This crossbar stays locked in the cubicle while a screw racks the breaker truck. A jam puts 6.7 kN on its centre along y, held at x ±331.5.

x is from the centre, y rearward from the front cover, z up with rails at 4. The screw's bush, 24 mm outside, sits at z 26. A guard 310 mm wide is fixed in front, and two 4 × 6 mm bars behind at z 26 ± 17.5. Tongues of 18 × 6 mm slide inside at z 32, y 7 to 13, out to x ±341. Their 10 mm handles leave forward at x ±196 and ±292, and must stop after 20 mm inward.

Also passing through: bars 8 mm wide at x ±71, z 19 to 36; 8 mm studs at x ±37, z 26; an arm 13 × 3 mm at x 42.5, z 16. Its 13 mm roller, and a 5 mm pin at x 0, y 23.5, go in from below. Pegs are pressed into the flanges: in the lower one 4 mm at x 20.6, y 12 and 5 mm at x 58, y 20.65; in the upper one 4 mm at x ±124.5, y 22.5.

Stay within z 4 to 48, ahead of y 32. 1,500 yearly.

Half of 6.7 kN at 331.5 mm bends the middle with 1.1 kN m. With the guard and the two bars helping, I estimate 305 MPa there. S235 would yield, so the beam is S355.

It is a channel of 2.5 mm sheet, laser-cut and folded, 40 mm high, 30 mm deep and 644 mm long. Its open side faces rearward, so the parts inside can be fitted from there. The tongues stand out 19 mm beyond its ends.

The handles run in slots 30 mm long and 10.4 mm high. For a 10 mm handle that gives exactly 20 mm of travel, and the slots' ends are the stops. The bars at x ±71 get 0.25 mm of play on each side.

In the lower flange a 14 mm hole lets the roller in, and a 6 mm notch at the rear edge lets the pin be driven.

The bush's seat is reamed after welding, which could distort it; then the whole is zinc-plated.

The model, in FreeCAD:

```python
"""Beam. x and y are as in the brief; z = 0 is the screw's axis, the brief's z 26."""

import FreeCAD as App
import Part
from FreeCAD import Vector

SIDES = (-1, 1)
SLOT_PLAY = 0.25
SCREW_Z = 26
BEAM_HALF, BEAM_FRONT, BEAM_D, BEAM_H, BEAM_T = 322, -3, 30, 40, 2.5
BEAM_WEB = BEAM_FRONT + BEAM_T
TONGUE_Z = 32
TONGUE_TRAVEL = 20
HANDLE_X = 244
HANDLE_SPAN = 96
HANDLE_Z = TONGUE_Z
HANDLE_D = 10
HANDLE_LEGS = (HANDLE_X - HANDLE_SPAN / 2, HANDLE_X + HANDLE_SPAN / 2)
SOCKET_STUD_X = 37
SOCKET_STUDS = [(s * SOCKET_STUD_X, 0) for s in SIDES]
SCREW_BUSH_D = 24
BAR_X = 99
BAR_T = 8
LOCK_X = 71
LOCK_BOTTOM = 19
LOCK_TOP = 36
CATCH_T = 6
CATCH_SPACERS = (18, 5)
CATCH_X = BAR_X + BAR_T / 2 + CATCH_SPACERS[0] + 0.5
CATCH_PEGS = [(s * (CATCH_X + CATCH_T / 2), 22.5) for s in SIDES]
EARTHING_ROLLER = (13, 6, 5)
EARTHING_ROLLER_AT = (42.5, 8)
ROLLER_ARM_Z = 14.5
ROLLER_ARM_T = 3
EARTHING_Y = 14
EARTHING_W = 16
EARTHING_NOTCH = 4
EARTHING_PIN = (56, 12)
EARTHING_PIN_D = 6
GUIDE_PEG_D = 5
ROLLER_HATCH = 3.8
GUIDE_PEG = (58, EARTHING_Y + (EARTHING_W + GUIDE_PEG_D) / 2 - EARTHING_NOTCH + 0.15)  # takes the roller's thrust where it acts
HOOK_PEG = 4
NECK_DEPTH = 0.5
PEG_NECK = HOOK_PEG - 2 * NECK_DEPTH
EARTHING_SPRING = (0.6, 7, 20, 26, 40)
EARTHING_PEG = (EARTHING_PIN[0] + (EARTHING_PIN_D + PEG_NECK) / 2 - NECK_DEPTH + EARTHING_SPRING[0] - EARTHING_SPRING[4], EARTHING_PIN[1])


def channel_block(y, height, radius):
    """A full-length block from y to the back of the beam, its two front edges rounded."""
    block = Part.makeBox(2 * BEAM_HALF, BEAM_FRONT + BEAM_D - y, height, Vector(-BEAM_HALF, y, -height / 2))
    edges = [e for e in block.Edges if abs(e.CenterOfMass.y - y) < 1e-6 and abs(e.CenterOfMass.x) < 1e-6 and e.BoundBox.XLength > BEAM_HALF]
    return block.makeFillet(radius, edges)


def oblong(x0, x1, z0, z1):
    """A rectangular opening through the web."""
    return Part.makeBox(x1 - x0, BEAM_T, z1 - z0, Vector(x0, BEAM_FRONT, z0))


def web_hole(d, x, z):
    return Part.makeCylinder(d / 2, BEAM_T, Vector(x, BEAM_FRONT, z), Vector(0, 1, 0))


def slot(length, width, depth):
    """A round-ended slot along x, centred on the origin and rising from z = 0."""
    r, c = width / 2, (length - width) / 2
    edges = [
        Part.LineSegment(Vector(-c, -r, 0), Vector(c, -r, 0)).toShape(),
        Part.Arc(Vector(c, -r, 0), Vector(c + r, 0, 0), Vector(c, r, 0)).toShape(),
        Part.LineSegment(Vector(c, r, 0), Vector(-c, r, 0)).toShape(),
        Part.Arc(Vector(-c, r, 0), Vector(-c - r, 0, 0), Vector(-c, -r, 0)).toShape(),
    ]
    return Part.Face(Part.Wire(edges)).extrude(Vector(0, 0, depth))


def slideway(x0, x1, z0, z1):
    return oblong(x0 - SLOT_PLAY, x1 + SLOT_PLAY, z0 - SLOT_PLAY, z1 + SLOT_PLAY)


def lock_slot(z=0, side=1):
    """The way of the interlock bar, or on the left of the tongue stop, with heights counted from z."""
    return slideway(side * LOCK_X - BAR_T / 2, side * LOCK_X + BAR_T / 2, LOCK_BOTTOM - z, LOCK_TOP - z)


def arm_slot():  # about the screw's axis
    x, w, z = EARTHING_ROLLER_AT[0], EARTHING_ROLLER[0] / 2 + 0.3, ROLLER_ARM_Z - SCREW_Z
    return oblong(x - w, x + w, z - 0.3, z + ROLLER_ARM_T + 0.3)


h, back = BEAM_H / 2, BEAM_FRONT + BEAM_D
ways = [(s * (x - TONGUE_TRAVEL / 2), HANDLE_Z - SCREW_Z) for s in SIDES for x in HANDLE_LEGS]

# bent sheet; the inside radius is one thickness
beam = channel_block(BEAM_FRONT, BEAM_H, 2 * BEAM_T).cut(channel_block(BEAM_WEB, BEAM_H - 2 * BEAM_T, BEAM_T))

# openings in the web
cuts = [web_hole(SCREW_BUSH_D, 0, 0)]
for x, z in ways:
    way = slot(TONGUE_TRAVEL + HANDLE_D, HANDLE_D + 0.4, BEAM_T)
    way.Placement = App.Placement(Vector(x, BEAM_WEB, z), App.Rotation(Vector(1, 0, 0), 90))
    cuts.append(way)
cuts += [web_hole(8, x, z) for x, z in SOCKET_STUDS]
cuts.append(arm_slot())
cuts += [lock_slot(SCREW_Z, s) for s in SIDES]

# holes in the lower flange
for d, (x, y) in (
    (HOOK_PEG, EARTHING_PEG),
    (GUIDE_PEG_D, GUIDE_PEG),
    (EARTHING_ROLLER[0] + 1, (EARTHING_ROLLER_AT[0], EARTHING_ROLLER_AT[1] + ROLLER_HATCH)),  # the roller goes in from below
):
    cuts.append(Part.makeCylinder(d / 2, h, Vector(x, y, -h)))

# holes in the upper flange
cuts += [Part.makeCylinder(HOOK_PEG / 2, h, Vector(x, y, 0)) for x, y in CATCH_PEGS]

notch = slot(16, 6, h)  # the collar's pin is driven in here
notch.Placement = App.Placement(Vector(0, back + 1.5, -h), App.Rotation(Vector(0, 0, 1), 90))
cuts.append(notch)

for cut in cuts:
    beam = beam.cut(cut)

result = beam.removeSplitter()
Part.show(result)
```
